Under a small lid in an outdoor robot's deck are the fuses, and water must not reach them. Take the lid's centre as datum, x along the robot.

The lid is a flat plate, 84 mm in x and 146 mm in y, with 3 mm corners. It covers an oblong opening with round ends, 56 x 120 mm, long in y. Four M4 screws at x ±32, y ±56 pull it down onto the heads of closed nuts. These heads are 9 mm across and stand 1 mm above the deck, and they set the gap. The lid is opened now and then for a fuse and must seal again afterwards. 200 a year.

The nut heads fix the gap at 1 mm, so I choose 1.5 mm foam, which is squeezed by a third however hard the screws are turned. It is self-adhesive and stays on the deck when the lid comes off.

The shape is one closed frame cut by laser from sheet, with no joints. It fills the whole area between lid edge and opening, 13.5 mm wide along the sides and 12.5 mm at the tips of the opening. A narrow ring would be harder to place by hand.

Outside it measures 83 x 145 mm, 0.5 mm inside the lid all round, so no foam shows or catches. The four holes are 9 mm, like the nut heads, so the lid seats on metal. Between each hole and the opening 7.5 mm of foam remain, which keeps water that creeps in along a screw away from the fuses.

The part in CadQuery (millimetres):

```python
"""Hatch gasket."""

import cadquery as cq

RIVET_HEAD = 9
HATCH_FOAM_T = 1.5  # squeezed by a third when the hatch seats on its rivet nuts
HATCH_L = 84
HATCH_W = 146
HATCH_PITCH = (64, 112)
HATCH_OPENING = (120, 56)  # over the fuses


gasket = (
    cq.Workplane("XY")
    .box(HATCH_L - 1, HATCH_W - 1, HATCH_FOAM_T, centered=(True, True, False))
    .edges("|Z")
    .fillet(3)
    .faces(">Z")
    .workplane(origin=(0, 0, 0))
    .slot2D(*HATCH_OPENING, angle=90)
    .cutThruAll()
    .faces(">Z")
    .workplane(origin=(0, 0, 0))
    .rarray(*HATCH_PITCH, 2, 2)
    .hole(RIVET_HEAD)
)

result = gasket
```
